- Carries a drone's lift motor and its controller on the end of an arm.
- Datum: the rotor axis; x outward along the arm. The deck's underside is z = 0.
- Below: a tube clamp from x = -103 to -25, flat on top, with four M5 bolts coming up at x = -96 and -32, y = ±31.
- Above: the motor's 72 mm foot, with four M6 threads on a 56 mm circle, at 45 degrees to the arm.
- In the foot's bore: a loose bearing cover, 35 mm across. The deck holds it in against a spring washer's 60 N, so it must be closed there.
- Above, inboard: the controller, with four M4 threads at x = -86 and -120, y = ±18. Its plugs hang down beside the deck between x = -77 and -97, from y = ±37.5 outward.
- Load: 470 N upward on the rotor axis, with 33 N m of torque.
- Under a cover, but damp.
- 1,600 needed a year.

All the neighbours meet on two parallel planes, so a flat plate does the job. It is laser-cut from 6 mm 6061-T6, 74 mm wide, round under the motor and narrower at the controller's end.

The rotor axis overhangs the nearest bolts by 32 mm, which bends the plate with 15 N m. The weakest place is the 28 x 44 mm window between the clamp's bolts, where two 15 mm strips remain. The moment has dropped to 11.5 N m at the window's edge, and gives 64 MPa. Rounded corners keep the peak down.

At 6 mm the plate also holds seven turns of M5 thread, so the clamp bolts screw straight into it and need no nuts under the controller. The holes for motor and controller are countersunk from below. Drilling them all in one jig keeps the motor in line with the clamp; the plate's flat, parallel faces keep it square.

The part in FreeCAD (millimetres):

```python
"""Motor deck."""

import math
import FreeCAD as App
import Part
from FreeCAD import Vector

BOTH = (-1, 1)
CLAMP_X = -64
CLAMP_L = 78
CLAMP_HALF = 37
CLAMP_BOLT = (32, 31)
DECK_T, DECK_END = 6, -130
ESC_SCREWS = [(x, y) for x in (-86, -120) for y in (-18, 18)]
BASE_PCD = 56
CLEAR = {3: 3.4, 4: 4.5, 5: 5.5, 6: 6.6, 8: 9}
SUNK = {4: 9, 5: 11.2, 6: 13.4}  # countersinks for ISO 10642
Z = Vector(0, 0, 1)


def sin(a): return math.sin(math.radians(a))


def cos(a): return math.cos(math.radians(a))


def ring_of(count, radius, first=0):
    return [(radius * cos(first + 360 * k / count), radius * sin(first + 360 * k / count)) for k in range(count)]


def drill(part, bores):
    """Cuts these holes in the part."""
    cutters = []
    for at, d, depth, sink in bores:
        r, rim = d / 2, sink / 2
        cutters.append(Part.makeCylinder(r, depth + 0.5, at - Z * 0.5, Z))
        if sink:
            cutters.append(Part.makeCone(rim, r, rim - r, at, Z))
    return part.cut(cutters)


def belt(circles):
    """The face that a belt round these (x, y, radius) encloses; they are listed counter-clockwise."""
    outs = []
    for (ax, ay, ar), (bx, by, br) in zip(circles, circles[1:] + circles[:1]):
        outs.append(math.degrees(math.atan2(by - ay, bx - ax) - math.acos((ar - br) / math.hypot(bx - ax, by - ay))))
    arcs = []
    for (x, y, r), first, last in zip(circles, outs[-1:] + outs[:-1], outs):
        sweep = (last - first) % 360
        arcs.append([Vector(x + r * cos(a), y + r * sin(a), 0) for a in (first, first + sweep / 2, last)])
    edges = []
    for arc, following in zip(arcs, arcs[1:] + arcs[:1]):
        edges += [Part.Arc(*arc).toShape(), Part.LineSegment(arc[2], following[0]).toShape()]
    return Part.Face(Part.Wire(edges))


CLAMP_BOLTS = [(CLAMP_X + u * CLAMP_BOLT[0], v * CLAMP_BOLT[1]) for u in BOTH for v in BOTH]
BASE_SCREWS = ring_of(4, BASE_PCD / 2, 45)
# place, diameter, depth, countersink diameter
DECK_BORES = [*[(Vector(x, y, 0), 5, DECK_T + 2, 0) for x, y in CLAMP_BOLTS],
              *[(Vector(x, y, 0), CLEAR[6], DECK_T + 1, SUNK[6]) for x, y in BASE_SCREWS],
              *[(Vector(x, y, 0), CLEAR[4], DECK_T + 1, SUNK[4]) for x, y in ESC_SCREWS]]


def deck_flat():
    ear = CLAMP_X - CLAMP_L / 2 - 4
    return belt([(0, 0, CLAMP_HALF), (ear + 4, CLAMP_HALF - 4, 4), (DECK_END + 4, 24, 4), (DECK_END + 4, -24, 4), (ear + 4, 4 - CLAMP_HALF, 4)])


deck = deck_flat().extrude(Z * DECK_T)

window = Part.makeBox(28, 44, DECK_T + 2, Vector(CLAMP_X + 3 - 14, -22, -1))
window = window.makeFillet(8, [e for e in window.Edges if e.BoundBox.ZLength > DECK_T])
deck = deck.cut(window)

deck = drill(deck, DECK_BORES)

result = deck
Part.show(result)
```
